A small solenoid must hammer a marble disc from below, 40 times a second, and its support should be clear to the eye. One a year. Datum: top face of the base, on the support's centre line.

- Base: 130 mm round, with a pocket 6.6 mm wide, 50.6 mm long and 5 mm deep, and a 1 mm lead-in.
- Plate above: underside at 52 mm, 6 mm thick, slot 6.6 by 44.6 mm, in which the support is cemented. The slot runs into an opening, 27 by 21 mm, for the solenoid's top. Another plate lies flat on it.
- Solenoid: 28 high, 26 deep, 20 wide, 76 g. Its top is nominally at 55 mm. The cheek toward the support has M3 threads at (−5, 47) and (5, 32).
- The striker meets the marble after 3 mm of travel; the magnet would close at 3.5 mm. Parts vary by more than that half millimetre, so the height must be adjustable.
- The push is 15 N downward, 13 mm from the cheek. The base must take it.

Only 0.5 mm separates a blow on marble from steel hitting steel, so adjustment comes first. The two screw holes are upright slots, 4.4 mm wide and 6.0 mm long. An M3 screw can move 1.5 mm up or down in them. The threads sit at different heights and sides, so two screws are enough to stop the solenoid from turning.

The part is laser-cut from 6 mm clear acrylic. Its body is 60 by 52 mm and fills the height between base and plate, so the shoulders pass the push to the base. Each shoulder is 8 mm wide, beside a 44 mm tab. The lower tab is 4 mm long and stays clear of the pocket's floor. The upper one is 5.5 mm long and ends 0.5 mm below the next plate. Chamfers of 1 mm lead both in.

The solenoid's axis is 16 mm from the sheet's middle: 15 N × 16 mm = 240 N mm, small for this width.

The model, in build123d:

```python
"""Buzzer bracket."""

from types import SimpleNamespace
from build123d import *

CLEAR = 6  # cast acrylic; the thick plates are two layers
EDGE = 0.5  # the upper tab ends this far below the next plate
HOLE = {3: 3.4, 4: 4.5, 5: 5.5, 6: 6.6}  # clearance holes
BASE_T, FOOT_H = 15, 5  # the small bases stand on the heads of their M5 screws
BASE_TOP = FOOT_H + BASE_T
TAB_DOWN = 4
TAB_LEAD = 1
SMALL = SimpleNamespace(length=28, depth=26, width=20, wall=2, coil=19, plunger=8, pole=8, gap=3.5, stroke=3, rod=4, thread=3, tip=3.2,
                        tail=19, spring=9, spring_d=(10, 10), clip=11, tab=8, bead=0, holes=[(-5, -8), (5, -23)])
BUZZER_POST_L = 52
BUZZER_BRACKET_W = 60
BUZZER_TAB = 44
BUZZER_SETTING = 1.6
SETTING_SLOT_W = 4.4
BUZZER_PLATE_Z = BASE_TOP + BUZZER_POST_L
DOME_NUT_H = 6
MARBLE_Z = BUZZER_PLATE_Z + 2 * CLEAR
BUZZER_SOLENOID_Z = MARBLE_Z - SMALL.stroke - DOME_NUT_H
width = BUZZER_BRACKET_W
height = BUZZER_POST_L
tab = BUZZER_TAB
solenoid = SMALL
solenoid_top = BUZZER_SOLENOID_Z - BASE_TOP
setting = BUZZER_SETTING

with BuildPart() as bracket:
    with BuildSketch() as outline:
        with Locations((0, -TAB_DOWN)):
            Rectangle(tab, TAB_DOWN + height + CLEAR - EDGE, align=(Align.CENTER, Align.MIN))
        chamfer(outline.vertices(), TAB_LEAD)
        Rectangle(width, height, align=(Align.CENTER, Align.MIN))
        with Locations(*[(y, solenoid_top + z) for y, z in solenoid.holes]):
            if setting:
                SlotCenterToCenter(setting, SETTING_SLOT_W, rotation=90, mode=Mode.SUBTRACT)
            else:
                Circle(HOLE[3] / 2, mode=Mode.SUBTRACT)
    extrude(amount=CLEAR)

result = bracket.part
```
